- Brings a status light from a server's chassis to the front of a drive tray; two per tray, 1,000,000 a year.
- Datum: x = 0 at the back of the tray's plastic front; y = 0 on the outlet's axis, +y outward.
- The chassis guide, 1.6 in diameter, ends at x = 0 with its axis at y +1.1.
- The outlet must show at the front face, x 16.6.
- The plastic front takes the pipe from behind, in a bore that narrows to 1.7. Behind x 7 it opens to a slot towards +y, 2.1 high, which also reaches inward to y −1.1, and in its first 1.6 from the back to y −1.3.
- After assembly the end of a guide rail stands at x −0.1, from y −2.1 to −0.1. It must not shade the inlet, but may hold the pipe in.
- No glue.
- UL 94 V-0.

The inlet and outlet axes lie 1.1 apart, so the pipe is cranked. I spread the offset over the first 7 mm, a slope of about 9°, which light follows by glancing off the wall. From there a straight 1.6 rod runs to x 16.9, just proud of the front, with a rounded end.

It is clear PC V0 from a polished mould. The inlet spans y 0.3 to 1.9, which leaves 0.4 between it and the rail's edge.

A small ear does the holding. It is 1.5 long and 1.9 high and reaches inward to y −1.0, so 0.9 of it lies ahead of the rail's end and the pipe can't back out. The crank stops the pipe from going in too far. The mould is gated at the ear's tip, which keeps the gate mark off both optical ends.

CAD program (CadQuery, mm):

```python
"""Light pipe."""

import cadquery as cq

PIPE_L = 16.4
PIPE_D = 1.6
PIPE_DOME = 0.5
CRANK, CRANK_L = 1.1, 7  # sets the inlet outboard of the right rail, in line with the bay's light guide
EAR_L, EAR_Y, EAR_H = 1.5, (-1, 0.6), 1.9

crank = (
    cq.Workplane("YZ")
    .center(CRANK, 0)
    .circle(PIPE_D / 2)
    .workplane(offset=CRANK_L)
    .center(-CRANK, 0)
    .circle(PIPE_D / 2)
    .loft()
)
light = (
    cq.Workplane("YZ", origin=(CRANK_L, 0, 0))
    .circle(PIPE_D / 2)
    .extrude(PIPE_L + PIPE_DOME - CRANK_L)
    .faces(">X")
    .edges()
    .fillet(PIPE_DOME)
    .union(crank)
)

ear = cq.Workplane("XY", origin=(0, EAR_Y[0], 0)).box(
    EAR_L, EAR_Y[1] - EAR_Y[0], EAR_H, centered=(False, False, True)
)

result = light.union(ear)
```
